A cover is wanted for the outer end of a pivot on a robot arm. It keeps dust off the bearings and stops their outer rings from creeping out.

The housing is an aluminium casting with a round boss of 70 mm. Its bore is 47 mm, and the last bearing's outer ring ends 5 mm below the boss's face. Four M3 threads lie on a 57 mm circle. Inside, a 30 mm washer on the inner ring stands 4 mm high with its screw flush, and it swings against the cover, so the two must never touch. The ring is 47 outside, and only its outer 3 mm may be pressed. Starting the waist at full torque pushes about 40 N along the axis. The cover is in plain view, near hands and cables. One on each arm, 300 arms a year.

With only 40 N to hold, the cap is shaped by its fits. It is turned from 6061-T6 bar, since every surface but the screw holes is round and a moulding tool wouldn't pay for 300 pieces.

A spigot 5 mm long reaches down to the outer ring. It is 46.9 outside, so it enters the 47 bore freely, and 41 inside, which keeps the pressure on the outer 3 mm of the ring. The hollow within is 5 mm deep and leaves 1 mm over the washer.

The disc is 68 mm across, just inside the boss's edge, and 4 mm thick. That takes M3 countersunk heads, which need 1.7 mm, with metal to spare. Nothing stands proud to catch a cable, and the rim has a 0.5 mm chamfer for hands. Only the disc's top and rim are painted: the spigot has just 0.05 mm of play a side, which a coat of paint would fill, so it is masked.

The part in CadQuery (millimetres):

```python
"""Crank cap."""

from math import cos, radians, sin
import cadquery as cq

CLEAR = {3: 3.4, 4: 4.5, 5: 5.5, 6: 6.6, 8: 9, 10: 11, 12: 13.5, 14: 15.5, 16: 18}
LEAD_IN = 0.5


def polar(r, angle, centre=(0, 0)):
    return centre[0] + r * cos(radians(angle)), centre[1] + r * sin(radians(angle))


def ring(d, count, start=0, centre=(0, 0)):
    return [polar(d / 2, start + 360 * k / count, centre) for k in range(count)]


CRANK_BEARING = (25, 47, 12)
CRANK_BEARING_Z = 134
CRANK_SPACER = 9
CRANK_FACE = 172
CRANK_CAP, CAP_T = 68, 4
CRANK_CAP_BOLTS = ring(57, 4, 20)

CRANK_SPIGOT = (CRANK_BEARING[1], 41, CRANK_FACE - CRANK_BEARING_Z - 2 * CRANK_BEARING[2] - CRANK_SPACER)  # outside, inside, length
d = CRANK_CAP
spigot = CRANK_SPIGOT
bolts = CRANK_CAP_BOLTS

outer, inner, length = (spigot[0] - 0.1) / 2, spigot[1] / 2, spigot[2]
cap = (
    cq.Workplane("XZ")
    .polyline([(0, 0), (inner, 0), (inner, -length), (outer - LEAD_IN, -length), (outer, LEAD_IN - length), (outer, 0), (d / 2, 0),
               (d / 2, CAP_T - LEAD_IN), (d / 2 - LEAD_IN, CAP_T), (0, CAP_T)])
    .close()
    .revolve(360, (0, 0, 0), (0, 1, 0))
    .faces(">Z")
    .workplane(origin=(0, 0, CAP_T))
    .pushPoints(bolts)
    .cskHole(CLEAR[3], 6.8, 90)
)

result = cap
```
